A small DC motor has to be fixed to a plastic gear case so that its worm keeps the right distance from the wheel. Take the motor's front face and shaft axis as datum. The face has a 10 mm boss, 2 mm high, and two M2.5 holes 8 mm to each side of the axis. The can is 27.7 mm across, and a 29 mm ring round it begins 9 mm behind the face. The case has a mouth 23 mm wide, from 6.1 mm below to 6.3 mm above the axis, whose edge stands 1.4 mm in front of the motor's face. This part should close it against grease. Beside the motor are two level shelves at the axis's height, with kerbs 21.25 mm from the axis and pilot holes for ST2.2 tapping screws at 18.1 mm, 4.8 mm behind the face. Stall torque is 0.14 N m. The worm has a pitch radius of 3 mm and meets the wheel 37.5 mm in front of the face; at stall the wheel pushes it with 47 N up or down, 84 N sideways and 228 N along its axis. A ball bearing 58.5 mm in front of the face holds its far end and takes the push along the axis. 120,000 are needed a year.

At 120,000 a year, a progressive die makes this part complete: it pierces the holes, cuts the outline and bends two ears. Galvanised sheet needs no coating afterwards.

The sheet is 1.2 mm thick, which leaves 0.2 mm to the edge of the case's mouth. The plate is 25.2 mm wide below its ears and 18 mm high, so it covers the opening all round. A 10.1 mm hole centres it on the motor's boss, and two 2.8 mm holes take the screws.

The ears bend back beside the can and lie on the shelves. They are 8 mm long, so they end before the ring on the can. Their outer edges are 42.4 mm apart and fit between the kerbs with 0.05 mm a side, which sets the worm's place. At stall, the motor's torque loads the ears with 0.14 / 0.0362 = 3.9 N each. The push on the worm adds 47 × 21 / 58.5 = 17 N up or down, so that an ear carries up to 3.9 + 17 / 2 = 12 N, and (84 × 21 + 228 × 3) / 58.5 = 42 N sideways, which the two screwed ears share. Sideways, that bends the 4.2 mm high neck beside each ear with 21 × 5.4 = 113 N mm, or 113 / (4.2 × 1.2² / 6) = 112 MPa, which steel sheet bears. The inside bend radius equals the thickness, and a notch on the inner side of each ear keeps the bend from tearing into the plate.

The model, in FreeCAD:

```python
"""Motor plate."""

import math
import FreeCAD as App
import Part
from FreeCAD import Vector

MOTOR_BOSS = 10
MOTOR_SCREW_X = 8
PLATE_T, PLATE_HALF, PLATE_R, PLATE_CORNER, PLATE_BEND = 1.2, 12.6, 9, 0.8, 1.2
PLATE_EAR, PLATE_EAR_L, PLATE_EAR_HOLE, PLATE_EAR_BACK = (15, 21.2), 8, 2.5, 4.8  # two bent ears are screwed down on the gear case
PLATE_BORE, PLATE_HOLE = MOTOR_BOSS + 0.1, 2.8


def section(points):
    """A closed outline; a third number rounds that corner."""
    corners = [Vector(p[0], p[1], 0) for p in points]
    starts, ends, arcs = [], [], []
    for i, p in enumerate(points):
        corner = corners[i]
        if len(p) == 2:
            starts.append(corner)
            ends.append(corner)
            arcs.append(None)
            continue
        r = p[2]
        u = (corners[i - 1] - corner).normalize()
        v = (corners[(i + 1) % len(corners)] - corner).normalize()
        half = u.getAngle(v) / 2
        start = corner + u * (r / math.tan(half))
        end = corner + v * (r / math.tan(half))
        middle = corner + (u + v).normalize() * (r / math.sin(half) - r)
        starts.append(start)
        ends.append(end)
        arcs.append(Part.Arc(start, middle, end).toShape())
    edges = []
    for i, arc in enumerate(arcs):
        if arc:
            edges.append(arc)
        edges.append(Part.LineSegment(ends[i], starts[(i + 1) % len(starts)]).toShape())
    return Part.Face(Part.Wire(edges))


def plate_outline(ear_end):
    """The plate with its two ears laid flat as far as ear_end; +Y is down, and Z points forward from the motor's face."""
    (inner, outer), r, notch = PLATE_EAR, PLATE_CORNER, -2 * PLATE_T - PLATE_BEND
    tip = (r,) if ear_end > 0 else ()
    side = [(PLATE_R, -PLATE_R, 3), (outer, -6, r), (outer, ear_end, *tip), (inner, ear_end, *tip), (inner, notch, r), (PLATE_HALF, notch, r), (PLATE_HALF, 6.5, r), (5, PLATE_R, 3)]
    return section(side + [(-x, *rest) for x, *rest in side[::-1]])


def make_motor_plate():
    (inner, outer), t, root = PLATE_EAR, PLATE_T, -PLATE_T - PLATE_BEND
    width = outer - inner

    bent = [(root, 0), (root, t), (0, t, PLATE_BEND + t - 0.01), (0, -PLATE_EAR_L), (-t, -PLATE_EAR_L), (-t, 0, PLATE_BEND - 0.01)]
    profile = section(bent[::-1])
    # x of the profile runs along Y, and y along Z
    profile.Placement = App.Placement(Vector(-width / 2, 0, 0), App.Rotation(Vector(1, 1, 1), 120))
    lug = profile.extrude(Vector(width, 0, 0))
    tips = [e for e in lug.Edges
            if abs(e.CenterOfMass.z + PLATE_EAR_L) < 0.01 and e.BoundBox.YLength > t / 2]
    lug = lug.makeFillet(PLATE_CORNER, tips)
    lug = lug.cut(Part.makeCylinder(PLATE_EAR_HOLE / 2, 4 * t, Vector(0, -2 * t, -PLATE_EAR_BACK), Vector(0, 1, 0)))

    plate = plate_outline(root).extrude(Vector(0, 0, t))
    plate = plate.cut(Part.makeCylinder(PLATE_BORE / 2, t + 2, Vector(0, 0, -1)))
    for x in (-MOTOR_SCREW_X, MOTOR_SCREW_X):
        plate = plate.cut(Part.makeCylinder(PLATE_HOLE / 2, t + 2, Vector(x, 0, -1)))

    ear_x = (inner + outer) / 2
    lugs = [lug.translated(Vector(x, 0, 0)) for x in (-ear_x, ear_x)]
    return plate.multiFuse(lugs).removeSplitter()


result = make_motor_plate()
Part.show(result)
```
